A small chuck is tightened with two loose bars: one holds the body, the other turns a ring below it. Both bars are the same.

- Holes: radial, 5 mm across and 10 mm deep, in the body (63 mm across) and in the ring (62.5 mm across).
- The two rows of holes are 12.2 mm apart along the chuck's axis. A plate lies 11 mm below the lower row.
- Normal hand force is up to 80 N at the far end, and the bar must spring back straight.
- The turning torque needed is about 7 N m.
- Kept loose in a drawer or on the machine, with oil and chips.
- Two go with each chuck: 3,000 a year.

For 7 N m from 80 N the hand must be about 90 mm from the chuck's axis. A bar 100 mm long with 8.5 mm in the hole leaves 91.5 mm outside, on top of the chuck's own 31 mm radius, so there is some in hand.

The hole fixes the weak spot. The tip can be only 4.9 mm across, and with 80 N at the far end its root sees 80 × 91.5 / 11.6 = 630 MPa. Mild steel would stay bent. I take 42CrMo4, hardened and tempered to 40 HRC, which yields at roughly 1,100 MPa and is still tough enough not to snap.

The root has a 0.8 mm radius, since a sharp corner there would start a crack. Outside the hole the bar is 7 mm across. That is kinder to the hand, stops the tip at its depth, and leaves 5 mm between two bars in the two rows. The root's radius meets the sharp edge of the hole first, so 8.5 mm of the 9 mm tip goes in and the shoulder stands 0.5 mm off. It is turned from bar, with chamfered ends, and blackened.

The model, in build123d:

```python
"""Tommy bar."""

from build123d import *

PRESS = 0.03
EDGE = 0.5
PEG_D = 7
PEG_SHANK = 6
PEG_IN = 9
TOMMY_L, TOMMY_TIP, TOMMY_ROOT = 100, 4.9, 0.8  # one tempered bar holds the chuck's body while the other turns the ring below it
UP, DOWN = (Align.CENTER, Align.CENTER, Align.MIN), (Align.CENTER, Align.CENTER, Align.MAX)


def make_peg(length, shank=PEG_SHANK + PRESS):
    with BuildPart() as peg:
        Cylinder(PEG_D / 2, length, align=UP)
        Cylinder(shank / 2, PEG_IN, align=DOWN)
        ends = peg.edges().filter_by(GeomType.CIRCLE).sort_by(Axis.Z)
        chamfer([ends[0], ends[-1]], EDGE)
    return peg.part


with BuildPart() as bar:
    add(make_peg(TOMMY_L - PEG_IN, TOMMY_TIP))
    fillet(bar.edges().filter_by(GeomType.CIRCLE).sort_by_distance((0, 0, 0))[0], TOMMY_ROOT)

result = bar.part
```
